Design the journal on which a robot's sprung drive arm swings, ±7°, for the life of the machine. 80 a year, two per robot.

It turns in two PTFE-lined flanged bushes of 14 mm bore, each 12 mm long, pressed into the ends of a fixed block. Take the outer bush's flange face as datum. The inner bush's flange face lies 54 mm inward, and the flanges are 22 mm across. The arm, a steel plate with an 8.2 mm hole in an end 28 mm wide, has its inner face 4.5 mm outward of the datum. One M8 bolt goes through arm and journal to a 24 mm washer and lock nut at the inner end.

The bolt must be fully tight while the arm still swings freely, with 0.1 to 0.3 mm of end float. The outer bush carries up to 900 N. Expect floor dust and damp.

If the bolt clamped the bushes, the arm would stick. So the sleeve itself takes the clamping: it is 54.2 mm long from collar to end, against 54 mm over the flanges, and the washer stops on the sleeve with 0.2 mm of float left.

The journal is 13.94 mm in diameter, for a running fit in the 14 mm bushes. At 900 N the outer bush sees 900 / (14 x 12) = 5.4 MPa, light for a PTFE lining at such slow swings.

A collar 28 mm across and 4.4 mm thick bears on the arm. It is as wide as the arm's end, gives the joint a wide foot against tilting, and covers the bush's flange. The bore is reamed to 8.2 mm for the bolt, and the journal's end has a 0.5 mm chamfer so it enters the bushes without scraping the lining. The collar's edge at the arm is broken by as much.

It is turned from 303 stainless, which stays smooth in damp without a coating that could wear off.

CAD program (FreeCAD, mm):

```python
"""Pivot sleeve. Bolted to the swing arm by its collar, it turns in the pivot block's two flanged bushes.
The collar's face on the arm is z = 0, 4.5 mm outward of the outer bush's flange face; z runs inward."""

import FreeCAD as App
import Part
from FreeCAD import Vector

LEAD_IN = 0.5
SWING_Y = 133.5
SLEEVE_D = 14
BLOCK_Y = (76, 128)


def turned(profile):
    """Revolves (radius, height) points about z."""
    points = [Vector(r, 0, z) for r, z in profile]
    face = Part.Face(Part.makePolygon(points + points[:1]))
    return face.revolve(Vector(0, 0, 0), Vector(0, 0, 1), 360)


def sleeve_profile(collar_d, collar, long):
    collar_r = collar_d / 2
    sleeve_r = SLEEVE_D / 2 - 0.03
    return [
        (4.1, 0),
        (collar_r - LEAD_IN, 0),
        (collar_r, LEAD_IN),
        (collar_r, collar),
        (sleeve_r, collar),
        (sleeve_r, long - LEAD_IN),
        (sleeve_r - LEAD_IN, long),
        (4.1, long),
    ]


SLEEVE_END = BLOCK_Y[0] - 1.1
SLEEVE_PROFILE = sleeve_profile(28, SWING_Y - BLOCK_Y[1] - 1.1, SWING_Y - SLEEVE_END)

result = turned(SLEEVE_PROFILE)
Part.show(result)
```
